This fitting joins the right panel of an inverted-V tail to its boom.

- Datum: the foot's front plane, on the boom's axis; x aft.
- A metal neck, 40 outside and 37 inside, enters 24 deep. The ring ahead of it is 48 across.
- The panel rises inboard at 49° and leans 6° forward. Its leading edge meets the boom's axis at x 6. Chord 176, thickness 19.
- The panel's skins, 0.5 thick, start 26 from the axis. Its spar, a 10 mm tube, lies 20 behind the leading edge and starts 22 from the axis.
- A servo lead runs from the neck into the panel.
- The air bends the panel's root with up to 10 N m.
- Rain must not collect in it. 200 a year.

A round body has to turn into a thin, slanting wing section, with sockets in both directions. Printed PA12 makes that in one piece.

The body is 46 mm across. Its front is bored 40.2 for the neck, 24.5 deep, with 2.9 mm of wall and a step at its end. Behind that it is hollow, with 1.3 mm walls. It runs to 234 mm, past the panel's trailing edge, and closes in a 60 mm rounded tail.

The panel's section grows out of its side up to 26 mm from the axis. From there a plug reaches 14 mm into the skins, which are bonded round it, and an 18 mm deep socket takes the spar. Skins and spar share the bending.

Two slots, 42 × 13 and 42 × 10, run through the plug. They let the lead through and the loose powder out. A 4 mm hole on the underside drains the body.

CAD program (CadQuery, mm):

```python
"""Tail foot right. x 0 is where the panel's leading edge meets the boom's axis, 6 aft of the foot's front plane. The panel lies flat, along -y; on the aircraft the foot is turned about x until it rises at 49 degrees."""

import math
import cadquery as cq

SKIN = 0.5
GLUE = 0.2
HINGE_GAP = 1.3
CORNER_R = 2
FLAP_C = 52
FLAP_T = 12
FLAP_EDGE = 1.2
COUPLER_X = 1531
SPIGOT_NECK = 40
NECK_BORE = 37
TAIL_X = 1586
TAIL_SLOPE = 49
TAIL_SWEEP = 6
TAIL_HINGE = 124
TAIL_HIGH = 9.5
TAIL_ROOT = 26
TAIL_FOOT_X, TAIL_FOOT_END, TAIL_FOOT_D, TAIL_FOOT_CONE, TAIL_WALL = 1580, 1814, 46, 60, 0.9
TAIL_SPAR_X, TAIL_SPAR_D, TAIL_PLUG_L, TAIL_LEAD_X, DRAIN_X, DRAIN_D = 20, 10, 14, 50, 150, 4
SPAR_Y = TAIL_ROOT - 4
SPIGOT_END = TAIL_FOOT_X - COUPLER_X + 24
REAR = TAIL_HINGE - HINGE_GAP


def naca(u):
    """Thickness along a four-digit section, 1 at its thickest."""
    return 2.969 * math.sqrt(u) - 1.26 * u - 3.516 * u ** 2 + 2.843 * u ** 3 - 1.015 * u ** 4


def tail_foil(s):
    """One side of the section from the leading edge (0) to the rear web (1), where it is half of FLAP_T high."""
    u = REAR / (REAR + FLAP_C)
    return s * REAR, TAIL_HIGH * naca(u * s) + (FLAP_T / 2 - TAIL_HIGH * naca(u)) * s * s


def foil_points(grow=0.0, end=1.0, steps=14):
    """Points along one side, grown outward."""
    points = []
    for k in range(steps + 1):
        s = end * (k / steps) ** 2
        x, z = tail_foil(s)
        dx, dz = 0.0, 1.0
        if k:
            (x0, z0), (x1, z1) = tail_foil(max(s - 1e-4, 0)), tail_foil(min(s + 1e-4, 1))
            length = math.hypot(x1 - x0, z1 - z0)
            dx, dz = (x1 - x0) / length, (z1 - z0) / length
        points.append((x - dz * grow, z + dx * grow))
    return points


def tail_panel(start, end):
    """A whole section with its trailing wedge and round end, from y -start to -end."""
    above = foil_points()
    points = above[::-1] + [(x, -z) for x, z in above[1:]]
    r = FLAP_EDGE / 2
    x = REAR + FLAP_C + HINGE_GAP - r
    return (
        cq.Workplane("XZ", origin=(0, -start, 0))
        .spline(points, parameters=list(range(len(points))))
        .lineTo(x, -r)
        .threePointArc((x + r, 0), (x, r))
        .close()
        .extrude(end - start)
    )


def panel_plug(start, end):
    """What reaches into a panel's skins, from start to end, before the spar's socket is cut."""
    wall, rim = SKIN + GLUE, -0.6  # the halves run a little past their seam
    points = foil_points(-wall, 1 - CORNER_R / REAR)
    points[0] = (points[0][0], rim)
    half = (
        cq.Workplane("XZ", origin=(0, -start, 0))
        .spline(points, parameters=list(range(len(points))))
        .lineTo(points[-1][0], rim)
        .close()
        .extrude(end - start)
    )
    room = cq.Workplane("XY").box(TAIL_HINGE - 10, 100, 100, centered=(False, True, True)).translate((4, 0, 0))
    return half.union(half.mirror("XY")).intersect(room)


def foot_body(wall, front):
    """A round body about the boom's axis, with an elliptic tail."""
    r = TAIL_FOOT_D / 2 - wall
    return (
        cq.Workplane("XZ")
        .moveTo(end - wall, 0)
        .ellipseArc(TAIL_FOOT_CONE - wall, r, 0, 90)
        .lineTo(front, r)
        .lineTo(front, 0)
        .close()
        .revolve(360, (0, 0, 0), (1, 0, 0))
    )


def bore(d, start, end):
    return cq.Workplane("YZ", origin=(start, 0, 0)).circle(d / 2).extrude(end - start)


def swept(shape):
    return shape.rotate((0, 0, 0), (0, 0, 1), -TAIL_SWEEP)


start, end = TAIL_FOOT_X - TAIL_X, TAIL_FOOT_END - TAIL_X
socket = start + SPIGOT_END - (TAIL_FOOT_X - COUPLER_X) + 0.5
plug_end = TAIL_ROOT + TAIL_PLUG_L

part = (
    foot_body(0, start)
    .union(swept(tail_panel(-10, TAIL_ROOT)))
    .union(swept(panel_plug(TAIL_ROOT - 1, plug_end)))
    .cut(foot_body(TAIL_WALL + 0.4, socket + 2))
    .cut(bore(SPIGOT_NECK + 0.2, start - 9, socket))
    .cut(bore(NECK_BORE, start, socket + 4))
)

# The spar's socket, and the openings for the lead and the powder.
spar = (
    cq.Workplane("XZ", origin=(TAIL_SPAR_X, -SPAR_Y, 0))
    .circle((TAIL_SPAR_D + 0.2) / 2)
    .extrude(plug_end + 1 - SPAR_Y)
)
part = part.cut(swept(spar))
for x, wide in ((TAIL_LEAD_X, 13), (94, 10)):
    opening = cq.Workplane("XZ", origin=(x, 0, 0)).slot2D(42, wide).extrude(plug_end + 1)
    part = part.cut(swept(opening))

drain = (
    cq.Workplane("XY", origin=(DRAIN_X, 0, 0))
    .circle(DRAIN_D / 2)
    .extrude(-TAIL_FOOT_D)
    .rotate((0, 0, 0), (1, 0, 0), TAIL_SLOPE)
)

result = part.cut(drain)
```
